At each end of a stair railing stands an upright hoop of round pipe, 34 mm in diameter, with its two legs 280 mm apart between axes. Below the hand hold the hoop is open, and a person could slip through. Please design the crosspiece that closes it.

It sits level between the legs, 650 mm above their feet, with its axis crossing both leg axes. Count on someone standing on it: 1 kN in the middle. It is indoors and painted together with the hoop. The joint should need no filler pieces and leave no edge that catches a sleeve. There are four in each installation, 24 a year.

A person's weight on a short bar sets the section. Taken as simply supported over 280 mm, 1 kN gives 70 N·m. Pipe of 21.3 × 2.5 mm has a section modulus of 623 mm³, so the stress is 112 MPa, under half the yield of S235.

The pipe is also thinner than the 34 mm legs. Its whole end therefore lands on the leg's round side, and the weld can run all the way round.

Each end is sawn 12 mm short of the leg's axis, which gives a blank of 256 mm, and is then coped to fit the 34 mm leg. The pipe's sides touch the leg 13.3 mm from its axis and its crown 17 mm from it, so the cope cleans up the full end. Both copes lie in the same direction, since the legs are parallel.

The height of 650 mm doesn't close the hoop. Its top pipe has its axis at 1300 mm, so 622 mm stays open above the bar, between legs 246 mm apart; ISO 14122-3 allows 500 mm between rails, or 180 mm between uprights. No single bar at the brief's height cures that, so the lead engineer has to choose before any bar is welded in. The better choice is 785 mm above the feet: that leaves 487 mm above the bar and 485 mm below it, down to the stair's skirt, which covers the lowest 289 mm. Keeping 650 mm takes a second bar in each hoop, at 972 mm, and so eight in each installation instead of four. The bar itself is the same either way.

CAD program (CadQuery, mm):

```python
"""Hoop bar."""

import cadquery as cq

PIPE, KNEE_PIPE, PIPE_WALL = 34, 21.3, 2.5
HOOP = (280, 1300)

# A railing pipe along z. Its ends fit round a pipe.
coped = (
    cq.Workplane("YZ")
    .pushPoints([(0, 0), (0, HOOP[0])])
    .circle(PIPE / 2)
    .extrude(3 * KNEE_PIPE, both=True)
)

result = (
    cq.Workplane("XY")
    .circle(KNEE_PIPE / 2)
    .circle(KNEE_PIPE / 2 - PIPE_WALL)
    .extrude(HOOP[0])
    .cut(coped)
)
```
